Design the running surface of a robot's drive wheel. The wheel's aluminium shell has a cylindrical seat of 124 mm diameter, 42 mm wide, with a rim of 128 mm on one side. A cover that is screwed on later adds an equal rim on the other. The axle stands 70 mm above the floor.

The wheel carries 282 N, drives and brakes with up to 15 N·m, and rolls at 1.2 m/s on hard floors and short carpet. It crosses 8 mm steps. It also steers while standing, turning about a vertical axis through the middle of the contact. Grip must not depend on a fastener that can work loose, and the metal rims must never touch the floor. Each robot has four such wheels, so 240 a year.

Steering on the spot scrubs the surface, so the material must resist abrasion and still grip. I choose TPU and mould it straight on the shell, which makes the joint without screws. TPU doesn't hold on smooth aluminium by itself, so the seat is first blasted, degreased and coated with a bonding agent made for the two. The peak torque of 15 N·m is 242 N at the seat. Spread over π × 124 × 42 = 16,400 mm², it shears the bond by only 0.015 MPa on average, but the floor pushes at the contact, and the bond there takes most of it. Even if a strip of 32 × 10 mm took it all, the shear would be 242 / 320 = 0.76 MPa, and a sound bond holds several.

The outside diameter is 140 mm, from the axle's height, so the layer is 8 mm thick. It fills the full 42 mm between the rims and stands 6 mm above them.

Both outer edges are rounded by 5 mm. That leaves 32 mm of flat contact, and a turning wheel has no sharp edge to dig into carpet or tear. The mould parts in the middle of the width, so each half draws off along the axle.

The part in CadQuery (millimetres):

```python
"""Tread. The wheel's axle is the z axis here, and z = 0 is the middle of the width."""

import cadquery as cq

WHEEL_D, TREAD_W, TREAD_R = 140, 42, 5
SHELL_D = 124

tread = (
    cq.Workplane("XY")
    .circle(WHEEL_D / 2)
    .extrude(TREAD_W / 2, both=True)
    .edges("%CIRCLE")
    .fillet(TREAD_R)
    .cut(cq.Workplane("XY").circle(SHELL_D / 2).extrude(TREAD_W, both=True))
)

result = tread
```
